Design the cover that closes the back of a prosthetic ankle's electronics housing. Coordinates in mm from the shin axis at the housing's foot; x to the rear, z up.
- Sealing face: flat, at x 30, with a gasket. Four M2 × 6 screws enter it from behind at y ±13, z 41.8 and y ±18.9, z 11.
- Housing sides: about 21 either side of the axis. Two M2.5 × 6 screws each side at x 12.5, z 9 and 41.
- Below z 0: the hydraulic body, with its flat back at x 35. The cover's chin reaches down behind it to about z −19.
- Inside: a radio board with connectors, up to x 36.4.
- Charging coil, 25 × 1.4, at z 22.5, as close as possible to a flat-faced charging pad outside. Two magnets, 5 × 2, at z 6.7 and 38.3 hold the pad.
- A status lamp each side: light pipe 2.5 × 3.6 at x 37, z 35, glued in all round to seal its hole.
- IP67, knocks, −15 to 50 °C; 1,500 a year.

Radio and charging field must both pass, which rules out metal. PC-ABS takes knocks and moulds the whole shape in one shot, worthwhile at 1,500 a year.

The back is flat at x 45 for the pad, with a 2.2 mm wall. Coil and magnets sit in recesses 0.7 mm deep, so only 1.5 mm of plastic separates them from the pad. This also leaves room over the connectors.

The four rear screws sit in deep wells that end 2.5 mm from the sealing face, so they press directly beside the gasket. The wings wrap the housing's sides and take the other four screws.

Cavity and core part along x, with 1° of draft on the inside (0.8° in the wings, 0.5° on their ribs), the wells and the screw seats. Side seats and lamp holes lie across that direction, so each side needs a slide. Pockets core out the thick corners beside the gasket and the chin, which would otherwise sink. Solid wings would be about 4.4 mm thick, twice the back's wall, and would sink as well. So each has three grooves 2 mm deep in its inside between the two screws, open at the front edge so that the core can draw and ending at x 26, before the outside closes in. They leave a wall of 1.8 to 2.5 mm, with ribs 1 to 1.4 mm thick between them. The front edge is bevelled by 3.3 mm at the chin and nearly as much at the top. Beside the grooves that would thin it to under 1 mm, and they would cut through it, so there the bevel takes only 1 mm off the wing's outside and leaves 1 to 1.4 mm over them. The corner that backs the gasket stays about 4.5 mm thick between the upper and lower rear screws, and may show a slight sink mark. Above and below the grooves, around the side screws, the wings stay solid and up to 4 mm thick, and may show sink marks too.

The part in FreeCAD (millimetres):

```python
"""Rear cover."""

import math
import FreeCAD as App
import Part
from FreeCAD import Vector

BUILD_HEIGHT = 172
SEAM_HEIGHT = 107
TOP_Z = BUILD_HEIGHT - SEAM_HEIGHT
LEAD = 0.3  # least gap to the hydraulic body below the housing
BACK_X = 35
FLANK_ANGLE, SIDE_ANGLE = 117, 78  # directions in which the hydraulic body's front flanks and its sides face
BODY_ROWS = [(-64, 31.3, 21.6, 19.7, 3.5, 19.4, 8), (-41, 28.1, 20.1, 19.7, 3.5, 19.4, 8), (0, 22.3, 22.3, 22.3, 22, 22, 10)]
HOUSING_R = 22.3
HOUSING_TOP_R = 21.4
CROWN_Z = 54.5
FLANGE_X, BLOCK_Z, BLOCK_SIDE = 30, 44.7, [(2.5, 21.2), (30, 20.8)]  # the block under the cover
FACET = [(8, 21.3, 0), (30, 18, 0), (30, 20.8, 7.5)]  # its lower corners
COVER_LOOP = [(13.8, 2.3, 3), (16.3, 8, 6), (16.3, 13.5, 3), (18.9, 17, 3), (18.9, 38.8, 2.5), (9.7, 38.8, 1.6), (9.7, 43.2, 2)]  # the gasket's line
COVER_X, COVER_EDGE, COVER_CORNER_R, COVER_CREASE_R, COVER_TOP_ROUND = 45, 3, 3, 6, 1.5
COVER_BEVEL = [(-21, 3.3), (0, 3.3), (12, 1), (37, 1), (49, 3.3)]  # z; what the front edge's bevel takes off the outside, least beside the wings' grooves
COVER_ROWS = [(-21, 34, 11, 39.5, 8.8, 5.5), (-13, 29.5, 17.6, 39, 13.4, 8.5), (-8, 23, 20.5, 38, 16, 10.5), (0, 10.5, 23.6, 32.5, 20.8, 13.5),
              (10, 7.5, 25.2, 28, 24.4, 16), (24, 7.5, 25.7, 27, 25.2, 17.2), (49, 7.5, 24.6, 28, 24.1, 16.8)]
COVER_TOP_Z, COVER_CHIN, CHIN_ROUND = 47.1, [(35, -19.5), (COVER_X, -9.5)], 2
DRAFT, COVER_PLAY, COVER_WALL, COVER_RIB, ROOM_KNEE_X, ROOM_BACK_Y = 1, 0.1, 2.2, 0.9, 38.5, 15.8
CHIN_ROOM = [((11, -21, 2), 18.3), ((8.2, -8.4, 2), 12.5)]  # cores out the chin
# Grooves that core out each wing between its screws: their middles; x, floor and half width, ahead of the front edge and at the closed end
WING_GROOVE_Z, WING_GROOVE = (17, 25, 33), [(3, 23.3, 3.5), (26, 22.96, 3.3)]
CORINGS = [([(16.2, 40, 0.5), (20.6, 40, 0.5), (20.6, 44.5, 0.5), (16.2, 44.5, 0.5)], 38, [(16.5, 40.3, 0.5), (17.8, 40.3, 0.5), (17.8, 44.2, 0.5), (16.5, 44.2, 0.5)]),
           ([(14, -1, 0.5), (17.7, -1, 0.5), (20.6, 7.4, 0.5), (17.2, 7.4, 0.5)], 36, [(14.3, -0.8, 0.5), (16.5, -0.8, 0.5), (18.4, 7.1, 0.5), (17.3, 7.1, 0.5)])]
SIDE_SCREW_X = 12.5
SIDE_SCREW_Z = (9, 41)
SIDE_SEAT_Y = 22.8
SIDE_SEAT_D = 6
SIDE_HOLE_D = 2.9
BACK_SCREWS = [(13, 41.8), (18.9, 11)]
BACK_SEAT_X = 32.5
BACK_SEAT_D = 4.6
BACK_HOLE_D = 2.4
LAMP_X = 37
LAMP_Z = 35
LAMP_D = 2.7
LAMP_Y = (17.6, 21.2)
COIL_D = 25
COIL_Z = 22.5
MAGNET_D = 5
MAGNET_Z = (6.7, 38.3)
RECESS = 0.7


def sin(degrees):
    return math.sin(math.radians(degrees))


def cos(degrees):
    return math.cos(math.radians(degrees))


def tan(degrees):
    return math.tan(math.radians(degrees))


def level(z):
    """The place of a profile drawn in x and y, at a height."""
    return App.Placement(Vector(0, 0, z), App.Rotation())


def upright(x):
    """The place of a profile drawn in y and z, at x."""
    return App.Placement(Vector(x, 0, 0), App.Rotation(Vector(1, 1, 1), 120))


def outline(corners, place):
    """A flat closed wire through corners (x, y) or (x, y, radius)."""
    points, turns = [place.multVec(Vector(c[0], c[1], 0)) for c in corners], []
    for k, (p, c) in enumerate(zip(points, corners)):
        r = c[2] if len(c) > 2 else 0
        a, b = [(q - p).normalize() for q in (points[k - 1], points[(k + 1) % len(points)])]
        half = math.degrees(a.getAngle(b)) / 2
        turns.append((p + a * (r / tan(half)), p + (a + b).normalize() * (r / sin(half) - r), p + b * (r / tan(half))) if r else (p,))
    edges = []
    for turn, following in zip(turns, turns[1:] + turns[:1]):
        if len(turn) > 1:
            edges.append(Part.Arc(*turn).toShape())
        edges.append(Part.makeLine(turn[-1], following[0]))
    return Part.Wire(edges)


def across_y(half):
    """Corners, and their mirror images on the other side of the x axis."""
    return half + [(c[0], -c[1], *c[2:]) for c in half[::-1]]


def across_x(half):
    return half + [(-c[0], *c[1:]) for c in half[::-1]]


def grown(corners, by):
    """Counterclockwise corners (x, y, radius), for an outline that runs farther out."""
    points, out = [Vector(x, y, 0) for x, y, r in corners], []
    for k, (p, c) in enumerate(zip(points, corners)):
        a, b = [(q - p).normalize() for q in (points[k - 1], points[(k + 1) % len(points)])]
        more = by if a.cross(b).z < 0 else -by  # inner corners get sharper
        p = p - (a + b).normalize() * (more / sin(math.degrees(a.getAngle(b)) / 2))
        out.append((p.x, p.y, c[2] + more))
    return out


def beyond(at, way):
    """A block that fills the space on one side of a plane."""
    block = Part.makeBox(200, 200, 200, Vector(-100, -100, 0))
    block.Placement = App.Placement(at, App.Rotation(Vector(0, 0, 1), way))
    return block


BACK = Vector(1, 0, 0)
SIDES = (1, -1)
DRAFTED_UP = Vector(sin(DRAFT), 0, cos(DRAFT))


def body_section(row):
    """The front, two flanks, two sides and the back, with round corners."""
    z, front, flank, side, *radii = row
    faces = [(180, front), (FLANK_ANGLE, flank), (SIDE_ANGLE, side), (0, BACK_X)]
    corners = [((p * sin(b) - q * sin(a)) / sin(b - a), (q * cos(a) - p * cos(b)) / sin(b - a), r) for (a, p), (b, q), r in zip(faces, faces[1:], radii)]
    return outline(across_y(corners), level(z))


def body_skin(more=0.0):
    return Part.makeLoft([body_section((z, *(v + more for v in row))) for z, *row in BODY_ROWS], True, True)


BACK_SCREW_PLACES = [(side * y, z) for y, z in BACK_SCREWS for side in SIDES]


def block_y(x):
    (x0, y0), (x1, y1) = BLOCK_SIDE
    return y0 + (y1 - y0) * (x - x0) / (x1 - x0)


def facet(side):
    """A point on a lower corner of the block, and the way it faces."""
    a, b, c = [Vector(x, side * y, z) for x, y, z in FACET]
    return a, ((c - a).cross(b - a) * side).normalize()


def evenly(rows, count):
    """Rows at even steps of their first size, on curves that pass through the given ones and never overshoot them."""
    rates = [[(v - u) / (b[0] - a[0]) for u, v in zip(a, b)] for a, b in zip(rows, rows[1:])]
    slopes = [rates[0], *([2 * p * q / (p + q) if p * q > 0 else 0 for p, q in zip(a, b)] for a, b in zip(rates, rates[1:])), rates[-1]]
    out = []
    for i in range(count):
        z = rows[0][0] + (rows[-1][0] - rows[0][0]) * i / (count - 1)
        k = max(k for k in range(len(rates)) if rows[k][0] <= z)
        h = rows[k + 1][0] - rows[k][0]
        t = (z - rows[k][0]) / h
        out.append([(1 + 2 * t) * (1 - t) ** 2 * a + t * (1 - t) ** 2 * h * p + t * t * (3 - 2 * t) * b + t * t * (t - 1) * h * q for a, b, p, q in zip(rows[k], rows[k + 1], slopes[k], slopes[k + 1])])
    return out


COVER_SECTIONS = evenly(COVER_ROWS, 18)


def trimmed(shape, at, way, front, radius):
    """Cuts off what is beyond a plane, and rounds the new edges behind front."""
    shape = shape.cut(beyond(at, way))
    edges = [e for e in shape.Edges if e.CenterOfMass.x > front and all(abs((v.Point - at).dot(way)) < 0.01 for v in e.Vertexes)]
    return shape.makeFillet(radius, edges)


def cover_skin():
    sections = [outline(across_y([(x - COVER_EDGE, y - bevel), (x, y), (crease_x, crease_y, COVER_CREASE_R), (COVER_X, back_y, COVER_CORNER_R)]), level(z))
                for (z, x, y, crease_x, crease_y, back_y), (_, bevel) in zip(COVER_SECTIONS, evenly(COVER_BEVEL, len(COVER_SECTIONS)))]
    skin = Part.makeLoft(sections, True, False, False, 8)
    skin = trimmed(skin, Vector(0, 0, COVER_TOP_Z), DRAFTED_UP, COVER_ROWS[-1][1] + 1, COVER_TOP_ROUND)
    (x0, z0), (x1, z1) = COVER_CHIN
    return trimmed(skin, Vector(x0, 0, z0), Vector(z1 - z0, 0, x0 - x1).normalize(), x0, CHIN_ROUND)


def cover_hollow():
    """What the cover's inside leaves free: the housing, the body, the sealed room and the chin's pocket. All open toward the front."""
    back = COVER_X - COVER_WALL
    below = body_skin(LEAD + COVER_PLAY).translated(Vector(LEAD, 0, 1.5))
    below = below.fuse(Part.makeLoft([outline(across_x([foot, (head, 1.5)]), upright(x)) for x, (foot, head) in zip((FLANGE_X - 1, back), CHIN_ROOM)], True, True))
    below = below.cut(beyond(Vector(back, 0, LEAD), DRAFTED_UP)).cut(beyond(Vector(1, 0, 0), Vector(-1, 0, 0)))

    block = Part.Face(outline(across_y([(x, block_y(x) + COVER_PLAY) for x in (0, FLANGE_X)]), level(COVER_ROWS[0][0])))
    block = block.extrude(Vector(0, 0, TOP_Z - COVER_ROWS[0][0]))
    for side in SIDES:
        at, way = facet(side)
        block = block.cut(beyond(at + way * COVER_PLAY, way))
    block = block.cut(beyond(Vector(FLANGE_X, 0, BLOCK_Z + COVER_PLAY), DRAFTED_UP))

    housing = Part.makeCone(HOUSING_R + 2 * COVER_PLAY, HOUSING_TOP_R + 2 * COVER_PLAY, CROWN_Z)

    sealed = Part.makeLoft([outline(grown(across_x(COVER_LOOP), -COVER_RIB - (x - FLANGE_X + 1) * tan(DRAFT)), upright(x)) for x in (FLANGE_X - 1, back)], True, True)
    wide = COVER_LOOP[3][0] - COVER_RIB
    room = Part.Face(outline(across_y([(0, wide + 1), (ROOM_KNEE_X - 2, wide + 1), (back + 2, ROOM_BACK_Y - 1)]), level(0)))
    sealed = sealed.common(room.extrude(Vector(0, 0, CROWN_Z)))

    parts = [housing, below, sealed]
    for mouth, x, floor in CORINGS:
        for side in SIDES:
            parts.append(Part.makeLoft([outline([(side * y, z, r) for y, z, r in corners], upright(at)) for at, corners in ((FLANGE_X - 1, mouth), (x, floor))], True, True))
    for z in WING_GROOVE_Z:
        for side in SIDES:
            parts.append(Part.makeLoft([outline([(side * block_y(x), z - half), (side * y, z - half, 0.5), (side * y, z + half, 0.5), (side * block_y(x), z + half)], upright(x))
                                        for x, y, half in WING_GROOVE], True, True))
    parts.append(Part.makeCylinder(COIL_D / 2 + 0.2, 2 * RECESS, Vector(back - RECESS, 0, COIL_Z), BACK))
    for z in MAGNET_Z:
        parts.append(Part.makeCylinder(MAGNET_D / 2 + 0.1, 2 * RECESS, Vector(back - RECESS, 0, z), BACK))
    return block.multiFuse(parts).removeSplitter()


def well(at, way, start, hole_d, seat, seat_d, reach):
    """A screw's hole and the drafted well above its seat, at distances from a point along way."""
    return [Part.makeCylinder(hole_d / 2, reach - start, at + way * start, way),
            Part.makeCone(seat_d / 2, seat_d / 2 + (reach - seat) * tan(DRAFT), reach - seat, at + way * seat, way)]


def cover_back_holes():
    """The wells of the four screws behind."""
    holes = []
    for y, z in BACK_SCREW_PLACES:
        holes += well(Vector(0, y, z), BACK, FLANGE_X - 1, BACK_HOLE_D, BACK_SEAT_X, BACK_SEAT_D, COVER_X + 1)
    return holes


def cover_side_holes(side, reach=30):
    """The two screws' seats and the lamp's hole on one side."""
    way = Vector(0, side, 0)
    holes = [Part.makeCylinder(LAMP_D / 2, reach - LAMP_Y[0] + 1, Vector(LAMP_X, side * (LAMP_Y[0] - 1), LAMP_Z), way)]
    for z in SIDE_SCREW_Z:
        holes += well(Vector(SIDE_SCREW_X, 0, z), way, HOUSING_R - 2, SIDE_HOLE_D, SIDE_SEAT_Y, SIDE_SEAT_D, reach)
    return holes


cover = cover_skin().cut(cover_hollow())
cover = cover.cut(cover_back_holes())
for side in SIDES:
    cover = cover.cut(cover_side_holes(side))

result = cover.removeSplitter()
Part.show(result)
```
